A rod is needed between the compressor's capacity valve and its hydraulic piston. Measure from the face where it bears on the valve.

- Valve: 45 mm thick at its 30 mm hole, on the far side of that face
- Piston: 32 mm thick with a 30 mm hole, bearing at 860 mm; no oil may leak through the hole
- M30 lock nuts, 30 mm high, hold both
- Between them, the rod runs through three 36 mm rubber lip seals, which go on from the piston's end
- Stroke: 200 mm toward the cylinder cover; unloaded, the rod must end before 930 mm
- Position sensor: a fixed 10 mm probe enters from the cover, its tip at 860 mm when unloaded. It reads a ring magnet, 17.4 × 8 mm, in the rod's end

Oil pushes the rod against the gas with over 27 kN (1 MPa on 190 mm diameter), 40 kN at worst. Sixty a year.

The rod is pushed from both ends, so it must not buckle. At 36 mm diameter and 860 mm between shoulders it would do so at about 225 kN (π² × 206,000 × 82,400 / 860²), over five times the worst 40 kN. The shoulders take this push, not the threads.

It is turned from C45, then ground, because the lip seals run on it. A slight taper over the last 3 mm before the piston lets them slip on unharmed.

Both ends step down to 29.96 mm and M30. Inside the piston's hole, an O-ring in a groove of the rod stops the oil.

The rod ends at 927 mm, 3 mm inside the limit. From that end a 12 mm hole is gun-drilled 275 mm deep. At full stroke its floor still stays 8 mm short of the probe's tip. The mouth is opened to 17.5 mm for the magnet.

CAD program (FreeCAD, mm):

```python
"""Slide rod, along Y. The face that bears on the valve lies at y = -60, so y is 60 less than the distance from that face; the piston's end points to +Y."""

import math

import FreeCAD as App
import Part
from FreeCAD import Vector

Y = Vector(0, 1, 0)
ORIGIN = Vector(0, 0, 0)
COARSE = {4: 0.7, 5: 0.8, 6: 1, 8: 1.25, 10: 1.5, 12: 1.75, 16: 2, 20: 2.5, 24: 3, 30: 3.5}
GROOVE_DEPTH = 0.8
GROOVE_WIDTH = 1.36
SLIDE_PISTON_RING = (25, 2.5)  # bore, cord
SLIP_FIT = 0.04
ROD_D = 36
ROD_THREAD = 30
ROD_NUT_Y, ROD_THREAD_L = -105, 35
SPRING_Y = (-60, 640)
PISTON_T = 32
SLIDE_PISTON_Y = 800
ROD_Y, ROD_BORE, MAGNET = (ROD_NUT_Y - ROD_THREAD_L, SLIDE_PISTON_Y + PISTON_T + ROD_THREAD_L), (12, 275), (17.4, 13.5, 8)
PISTON_RING_AT = 8


def turned(profile):
    """Revolves a profile of radius and height about Y."""
    points = [Vector(r, y, 0) for r, y in profile]
    section = Part.Face(Part.makePolygon([*points, points[0]]))
    return section.revolve(ORIGIN, Y, 360)


def ring_groove(seal, r, middle):
    """Corners of the groove of an O-ring on a spigot."""
    bore, cord = seal
    width = GROOVE_WIDTH * cord
    floor = bore / 2 + (1 - GROOVE_DEPTH) * cord
    low, high = middle - width / 2, middle + width / 2
    return [(r, low), (floor, low), (floor, high), (r, high)]


def journal(shoulder, way, seat_d, width, thread_d, pitch, end):
    """From a shoulder outward: grinding undercut, seat, thread relief, thread and its chamfer."""
    r, crest = seat_d / 2, thread_d / 2
    root, relief = crest - 0.75 * pitch, math.ceil(pitch)
    corners = [(r - 0.3, 0), (r - 0.3, 2), (r, 2), (r, width - relief), (root, width - relief), (root, width + relief), (crest, width + relief)]
    return [*((radius, shoulder + way * y) for radius, y in corners), (crest, end - way * 0.75 * pitch), (root, end)]


def solid_to_axis(profile):
    return [(0, profile[0][1]), *profile, (0, profile[-1][1])]


def slide_rod_profile():
    r, seat, pitch = ROD_D / 2, ROD_THREAD - SLIP_FIT, COARSE[ROD_THREAD]
    in_slide = journal(SPRING_Y[0], -1, seat, SPRING_Y[0] - ROD_NUT_Y, ROD_THREAD, pitch, ROD_Y[0])
    in_piston = journal(SLIDE_PISTON_Y, 1, seat, PISTON_T, ROD_THREAD, pitch, ROD_Y[1])
    return [
        *in_slide[::-1],
        (r, SPRING_Y[0]),
        (r, SLIDE_PISTON_Y - 3),
        (r - 0.8, SLIDE_PISTON_Y),
        *in_piston[:3],
        *ring_groove(SLIDE_PISTON_RING, seat / 2, SLIDE_PISTON_Y + PISTON_RING_AT),
        *in_piston[3:],
    ]


def slide_rod_holes():
    return [Part.makeCylinder(d / 2, depth, Y * ROD_Y[1], -Y) for d, depth in (ROD_BORE, (MAGNET[0] + 0.1, MAGNET[2]))]


shaft = turned(solid_to_axis(slide_rod_profile()))
for hole in slide_rod_holes():
    shaft = shaft.cut(hole)

result = shaft
Part.show(result)
```
